- Holds a heated glue barrel off the aluminium crossbar of a dispensing robot. It must place the barrel firmly and pass little heat.
- Datum: the crossbar's flat front face.
- Barrel core: an aluminium sleeve 49.8 mm in diameter, axis vertical and 35 mm ahead of the face, at 200 °C.
- An insulating jacket surrounds the sleeve. The only way through is an opening 24.6 mm wide and 36 mm high.
- Load: about 40 N hanging at the sleeve's axis, so 1.4 N m at the crossbar, moving at up to 500 mm/s.
- Heater power is 150 W, and most of it must stay in the glue.
- 300 a year.

At 200 °C most plastics are out, and aluminium would drain the heater. Glass-filled PPS stays stiff and conducts about 0.3 W/m K.

The block is 24 mm wide, 0.3 mm clear of the jacket's opening on each side, and 28 mm high. One end is flat for the crossbar. The other is hollowed to the sleeve's 49.8 mm diameter, so the sleeve cannot shift sideways. That leaves 10.1 mm of plastic at the thinnest point and about 11 mm on average. Across 150 K it passes 0.3 × 0.00067 / 0.011 × 150 = 2.7 W.

Two 4.5 mm holes, 16 mm apart in height, let M4 screws pull the sleeve straight through the bracket against the bar. The plastic is then mainly in compression, and the upper screw carries about 60 N from the hanging load. The screws must be stainless, for they bridge the plastic: over the 18.1 mm from head to thread, through the 8 mm bar and the bracket, the two pass another 2 × 16 × 0.0000088 / 0.0181 × 150 = 2.3 W. Bracket and screws together take about 5 W of the heater's 150 W.

It is milled from plate standing on end, so that the hollow is a plain side wall.

The part in OpenSCAD (millimetres):

```openscad
// Left bracket. The origin is on the sleeve's axis at the bracket's mid-height, z is up, and the crossbar's front face is y = 35.

$fn = 96;
eps = 0.01;

SIDES = [-1, 1];
HEAD_REACH = 35;  // a barrel's axis ahead of the crossbar
SLEEVE_D = 49.8;
MOUNT_W = 24;
MOUNT_H = 28;
MOUNT_PITCH = 16;
CLEARANCE = 4.5;  // M4

module block() {
    translate([-MOUNT_W / 2, 0, -MOUNT_H / 2])
        cube([MOUNT_W, HEAD_REACH, MOUNT_H]);
}

module sleeve() {
    cylinder(d = SLEEVE_D, h = 2 * MOUNT_H, center = true, $fn = 240);
}

// Clearance holes
module through() {
    for (s = SIDES)
        translate([0, HEAD_REACH + eps, s * MOUNT_PITCH / 2])
            rotate([90, 0, 0])
                cylinder(d = CLEARANCE, h = HEAD_REACH - SLEEVE_D / 2 + 2);
}

difference() {
    block();
    sleeve();
    through();
}
```
